Hold the rear end of a small DC motor above a toy car's deck and stop its body from turning. Another support holds the front end.

From the deck's top face, directly below the motor, the axis is 10 mm up. The motor's end face carries a boss 10 mm across and 2.3 mm long, with a flat on top 4 mm from the axis. The support must bear on that end face. A lead 1.3 mm thick crosses over the support to a motor tag, whose eye is 19.5 mm above the deck.

The deck is 2.5 mm thick, with two openings of 7.15 × 2.65 mm, 7.5 mm to either side of the axis and centred 1.25 mm beyond the motor's end face. Tapping screws of 2 × 7 mm with 5.6 mm washer heads come up through these openings.

The motor weighs 17 g and stalls at 2 mN m. A child fits the piece by hand. We need 20,000 a year.

The load is tiny: 2 mN m on a flat about 3 mm to either side of the axis is some 0.7 N. Laser-cut plywood, 2.5 mm thick, carries that easily and fits the deck's openings.

The hole copies the boss with 0.1 mm of play on its diameter, and its flat keeps the motor from turning. No clamp or extra screw is needed, and the motor goes in only one way up.

The plate is an arch 25 mm wide and 18 mm high. That leaves about 4 mm of wood over the hole and keeps the top below the lead. Its top corners are rounded to 7 mm.

Two tenons, 7 mm wide, drop into the deck. They are 2.1 mm high, so each washer head seats on the deck beside the opening and pulls the plate's shoulder down. The screws bite in slits 1.3 mm wide, 5 mm deep from the shoulder, more than 3 mm clear of the motor hole.

The part in build123d (millimetres):

```python
"""Cap plate, drawn lying flat: y points up from the deck's top face, and x = 0 is below the motor's axis."""

from build123d import *

PLY = 2.5
SIDES = (-1, 1)  # of the motor's axis, along x
TENON_H = 2.1  # short of the ply, so that the screw's head clamps the panel
SLIT_W = 1.3
SLIT_DEPTH = 5  # from the shoulder
REAR_BOSS_D = 10
REAR_BOSS_FLAT = 4
MOTOR_H = 10  # axis above the deck
PLATE_W, PLATE_H, PLATE_R = 25, 18, 7
PLATE_TENON_X, PLATE_TENON_W = 7.5, 7
BOSS_PLAY = 0.1


def flatted_boss(play=0):
    with BuildSketch() as boss:
        Circle((REAR_BOSS_D + play) / 2)
        with Locations((0, REAR_BOSS_FLAT + play / 2)):
            Rectangle(REAR_BOSS_D, REAR_BOSS_D, align=(Align.CENTER, Align.MIN), mode=Mode.SUBTRACT)
    return boss.sketch


boss = flatted_boss(BOSS_PLAY)

with BuildPart() as plate:
    with BuildSketch() as arch:
        Rectangle(PLATE_W, PLATE_H, align=(Align.CENTER, Align.MIN))
        fillet(arch.vertices().group_by(Axis.Y)[-1], PLATE_R)
        with Locations(*[(side * PLATE_TENON_X, 0) for side in SIDES]):
            Rectangle(PLATE_TENON_W, 2 * TENON_H)
            Rectangle(SLIT_W, 2 * SLIT_DEPTH, mode=Mode.SUBTRACT)
        with Locations((0, MOTOR_H)):
            add(boss, mode=Mode.SUBTRACT)
    extrude(amount=PLY)

result = plate.part
```
